We need 60,000 insulating feet a year. Each projects from a busbar adapter's housing and supports a live copper strip whose end is a breaker's upright blade.

Datum: the housing's duct mouth, underside and left side.
- Duct: 3.1 to 7.8 mm up, 2.8 to 25.4 mm across. Its floor drops to 1.5 mm at 8.1 mm inside; a ledge 3.4 mm up starts 10.7 mm inside. The foot enters from the right.
- Cover, 25.4 mm across: two keys, 4 mm wide, 1.4 to 3.1 mm up, 3 mm long, starting 5 and 20.5 mm in front.
- Strip: 2.66 mm thick, laid in from above, underside 4.7 mm up, within 4.5 to 20.5 mm across: 9.5 to 17.5 mm at the blade, 9.5 to 20.5 mm just in front of the mouth, 4.5 to 17.5 mm from 7 mm inside. Blade: 11.5 mm in front, top 20 mm up, upper 12 mm bare.
- Underneath, a 4 mm screwdriver lies along the middle (13.5 mm), its top rising forward by 9 degrees from the underside, 6.6 mm inside.
- Loads: 5 N down, 50 N outward.
- Creepage to the underside: 6.3 mm.
- -25 to 55 °C.

A 50 N outward pull is the main load, so the foot does not rely on friction in the duct. Its tenon hooks down behind the step in the duct's floor, with 1.35 mm of overlap over about 22 mm: 50 / (22 x 1.35) = 1.7 MPa. The tenon's tip lies under the ledge, which stops it rising when the breaker presses on the front. Two slots take the cover's keys.

The deck is 8 mm high, which leaves 12 mm of blade bare. The copper lies in a trough whose floor runs 10.3 mm into the duct, so the joint beneath it is longer than the 6.3 mm of creepage.

A V-shaped tunnel clears the screwdriver. Under the copper it drops to 3.2 mm and leaves a 1.4 mm floor. At the front its ridge rises above the deck, so a low hump covers it.

PA6-GF30 V0 insulates and is flame-retardant. The foot is injection moulded, drawn upright, with slides for the side holes. The legs are cored to walls of mostly 1.3 mm.

The part in build123d (millimetres):

```python
"""Foot. x = 0 is the housing's left side and z = 0 its underside; y = 0 lies 10 mm inside the duct's mouth, and the front is toward -y."""

from build123d import *

PITCH = 27
WALL, RIB, SIDE, COVER_T = 1.5, 1.2, 2, 1.6
DRAFT, PLAY, FIT, ROOT = 0.5, 0.25, 0.1, 0.6    # FIT: the play of what locates; ROOT: the radius of moulded inside corners
MID, SPLIT = PITCH / 2, PITCH - COVER_T
SEAT_Y = 12
TOE_Y = -3.4
DUCT_Y = -10
DUCT_Z = 3.2
BORE_DEPTH = 1.6
BOSS_X = BORE_DEPTH + RIB
STRIP_T = 2.66
BLADE_W = 8
BLADE_Y = -21.5
BLADE_TOP = 20
RUN_W = 13
LEG_Z = 4.7
LEG_W, FLARE_Y, JOG_Y = 11, (-16.5, -14.5), (-10.6, -3)         # 3.4 A/mm2 in the leg and 2.9 in the run
STRIP_PLAY = 0.4
BLADE_X = MID - BLADE_W / 2
EDGE_X = MID + BLADE_W / 2
LEG_TOP = LEG_Z + STRIP_T
RUN_X, DUCT_TOP = EDGE_X - RUN_W, LEG_TOP + STRIP_PLAY
FOOT_Y, FOOT_BACK, FOOT_H, FOOT_WALL = -44.3, -13, 8, 1.3
TUNNEL_W, TUNNEL_EAVE, TUNNEL_APEX, TUNNEL_STEP = 14, 3.5, 8.7, -30
LEG_LEFT, LEG_RIGHT = MID - TUNNEL_W / 2 - FOOT_WALL, MID + TUNNEL_W / 2 + FOOT_WALL
HUMP_W, HUMP_BACK, HUMP_TOP = 9, -34, 10
FOOT_HOLE, FOOT_HOLE_D, FOOT_WINDOW = (-33, 4.9), 3.2, (-17.6, -14.5, 1.2, 4.2)
FOOT_GROOVES, FOOT_SLOT_W, FOOT_SLOT_BACK, RECESS_Y = [(-22.8, -20.8), (-18.2, -16.6)], 3.3, -36.5, -39
FOOT_PIPS, FOOT_PIP_D = [(8.6, -25), (12, -31.5), (18.4, -25)], 1.6
TURRET = [(FOOT_Y - 1, FOOT_H), (0, FOOT_H), (0, 10.5), (-37.5, 10.5), (-38.2, 13.5), (-41, 13.5)]
TURRET_BACK, FOOT_NICK = -38, 3
TENON_END = 0.4
TENON_TIP = (2.2, 3.3)
KEY_Y, KEY_W, KEY_Z = (-34.5, -19), 4, (1.4, 3.1)
PIN_D = 1.5
PIN_X = 23
PIN_Y = -12.5
PIN_LAP = 3
PIN_RUN = 22
PIN_R = 2.25
PIN_START = (PIN_X - PIN_R - PIN_LAP, PIN_Y, LEG_Z + STRIP_T / 2)


def outline(*corners):
    """A polygon; a third number rounds its corner."""
    with BuildSketch() as shape:
        Polygon(*[c[:2] for c in corners], align=None)
        for u, v, radius in (c for c in corners if len(c) == 3):
            fillet(shape.vertices().sort_by_distance((u, v, 0))[0], radius)
    return shape.sketch


def span(u0, u1, v0, v1, *radius):
    return outline((u0, v0, *radius), (u1, v0, *radius), (u1, v1, *radius), (u0, v1, *radius))


def discs(d, *centres):
    with BuildSketch() as shape:
        with Locations(*centres):
            Circle(d / 2)
    return shape.sketch


def drafted(plane, depth, sketches):
    """Prisms that have their full size on the plane and narrow by the draft."""
    way = plane.z_dir * depth
    prisms = [Solid.extrude(plane * face, way) for sketch in sketches for face in sketch.faces()]
    return [p.draft(p.faces() - p.faces().filter_by(plane), Plane(plane.origin, z_dir=way), DRAFT) for p in prisms]


def sideways(x0, x1, *sketches):
    return drafted(Plane.YZ.offset(x0), x1 - x0, sketches)


def upright(z0, z1, *sketches):
    return drafted(Plane.XY.offset(z0), z1 - z0, sketches)


def keys(play, end):
    return sideways(SPLIT, end, *[span(y - play, y + KEY_W + play, KEY_Z[0] - play, KEY_Z[1] + play, ROOT) for y in KEY_Y])


def tunnel():
    """The V tunnel under the foot; it steps down and in toward the back."""
    left, right = MID - TUNNEL_W / 2, MID + TUNNEL_W / 2
    with BuildPart() as room:
        add(upright(0, HUMP_TOP, span(left, right, FOOT_Y - 1, HUMP_BACK - FOOT_WALL)))
        add(upright(0, FOOT_H - FOOT_WALL, span(left, right, FOOT_Y, TUNNEL_STEP), span(left + 1, right - 1, FOOT_Y, BLADE_Y - WALL)))
        add(upright(0, DUCT_Z, span(left + 1, right - 1, FOOT_Y, DUCT_Y)))
        eave = 2 * TUNNEL_EAVE - TUNNEL_APEX
        extrude(Plane.XZ * outline((MID - TUNNEL_W, eave), (MID + TUNNEL_W, eave), (MID, TUNNEL_APEX, 1.5)), 1 - FOOT_Y, mode=Mode.INTERSECT)
    return room.part


def strip_edges(play=0):
    """The conductor's left and right edges from above, as (x, y): behind the blade it widens, and in the duct it steps over to the run."""
    left, right, wide, (start, end) = BLADE_X - play, EDGE_X + play, BLADE_X + LEG_W + play, JOG_Y
    return ([(left, BLADE_Y - play), (left, start - play), (RUN_X - play, start - play + BLADE_X - RUN_X), (RUN_X - play, SEAT_Y)],
            [(right, BLADE_Y - play), (right, FLARE_Y[0] - play), (wide, FLARE_Y[1] - play), (wide, end + play - LEG_W + BLADE_W), (right, end + play), (right, SEAT_Y)])


def strip_plan(play=0):
    left, right = strip_edges(play)
    return outline(*right, *reversed(left))


def foot_pockets(neutral):
    """Sunk from above: the conductor's trough, the slots and the recess at the front, a nick at the left, and the neutral pin's groove."""
    slots = [(FOOT_WALL, FOOT_WALL + FOOT_SLOT_W)] + ([] if neutral else [(LEG_RIGHT, SPLIT - FOOT_WALL)])
    pockets = [*upright(FOOT_H, LEG_Z - FIT, strip_plan(PLAY)),
               *upright(FOOT_H, FOOT_WALL, *[span(*x, FOOT_Y + FOOT_WALL, FOOT_SLOT_BACK, ROOT) for x in slots]),
               *upright(FOOT_H, FOOT_H - FOOT_WALL, span(MID + HUMP_W / 2, MID + TUNNEL_W / 2, RECESS_Y, TUNNEL_STEP)),
               *upright(FOOT_H, FOOT_H - 0.4, span(-1, FOOT_NICK, *FOOT_GROOVES[0]))]
    if neutral:
        half, front = PIN_D / 2 + PLAY, PIN_Y - PIN_RUN - 2 * PIN_R
        pockets += upright(TURRET[-1][1], PIN_START[2] - PIN_D / 2 - FIT, outline(
            (EDGE_X, PIN_Y - half), (PIN_X - half, PIN_Y - half, PIN_R - half), (PIN_X - half, front - half), (PIN_X + half, front - half),
            (PIN_X + half, PIN_Y + half, PIN_R + half), (EDGE_X, PIN_Y + half)))
    return pockets


def foot_holes():
    """Left, a hole and a window; right, the slots for the cover's keys."""
    return sideways(0, SIDE, discs(FOOT_HOLE_D, FOOT_HOLE), span(*FOOT_WINDOW)), keys(FIT, SPLIT - WALL)


def tenon():
    # Fills the body's duct, hooks behind its toe and ends under a ledge; it carries the trough's floor on, for 8 of creepage
    hook, low, top = TOE_Y + WALL + 2 * FIT, WALL + PLAY, DUCT_TOP - FIT
    with BuildPart() as block:
        add(sideways(SPLIT, 0, outline((FOOT_BACK, DUCT_Z), (hook, DUCT_Z), (hook, low), (TENON_TIP[0], low), TENON_TIP,
                                       (TENON_END, TENON_TIP[1]), (TENON_END - PLAY, top), (FOOT_BACK, top))))
        add(upright(top, 0, span(BOSS_X + FIT, SPLIT - FIT, FOOT_Y, SEAT_Y)), mode=Mode.INTERSECT)
    return block.part


neutral = False     # True is for the neutral pole's foot, another part, with a turret and a groove for a pin; this one has neither

front, knee, back = HUMP_BACK - FOOT_WALL, TUNNEL_STEP + FOOT_WALL, FOOT_BACK - FOOT_WALL
with BuildPart() as foot:
    add(upright(FOOT_H, 0, span(0, SPLIT, FOOT_Y, FOOT_BACK)))
    add(upright(FOOT_H, DUCT_Z, span(0, SPLIT, FOOT_Y, DUCT_Y - FIT)))
    add(tenon())
    with BuildSketch(Plane.XZ.offset(-HUMP_BACK)):
        with Locations((MID, FOOT_H)):
            Trapezoid(HUMP_W, HUMP_TOP - FOOT_H, 65, align=(Align.CENTER, Align.MIN))
    extrude(amount=HUMP_BACK - FOOT_Y)
    add(upright(FOOT_H, FOOT_H + FOOT_PIP_D / 2, discs(FOOT_PIP_D, *FOOT_PIPS)))
    if neutral:
        add(upright(FOOT_H, 0, span(LEG_RIGHT, PITCH, FOOT_Y, TURRET_BACK)))
        with BuildPart():
            add(upright(FOOT_H, BLADE_TOP, span(LEG_RIGHT - FOOT_WALL, PITCH, FOOT_Y, knee)))
            extrude(Plane.YZ * outline(*TURRET), PITCH, mode=Mode.INTERSECT)
        add(upright(0, FOOT_H, span(LEG_RIGHT, PITCH - FOOT_WALL, FOOT_Y + FOOT_WALL, TURRET[-1][0] - PLAY)), mode=Mode.SUBTRACT)     # its core
    # Legs cored from below, less deeply under the pin
    for outer, inner, step, top in ((FOOT_WALL, LEG_LEFT, 1, FOOT_H - FOOT_WALL),
                                    (SPLIT - FOOT_WALL, LEG_RIGHT, -1, FOOT_H / 2 if neutral else FOOT_H - FOOT_WALL)):
        add(upright(0, top, outline((outer, front), (inner, front), (inner, knee), (inner + step, knee), (inner, back), (outer, back))), mode=Mode.SUBTRACT)
    grooves = upright(0, FOOT_H, *[span(-1, 0.5, *y) for y in FOOT_GROOVES])
    for cutter in (grooves, tunnel(), foot_pockets(neutral), *foot_holes()):
        add(cutter, mode=Mode.SUBTRACT)

result = foot.part
```
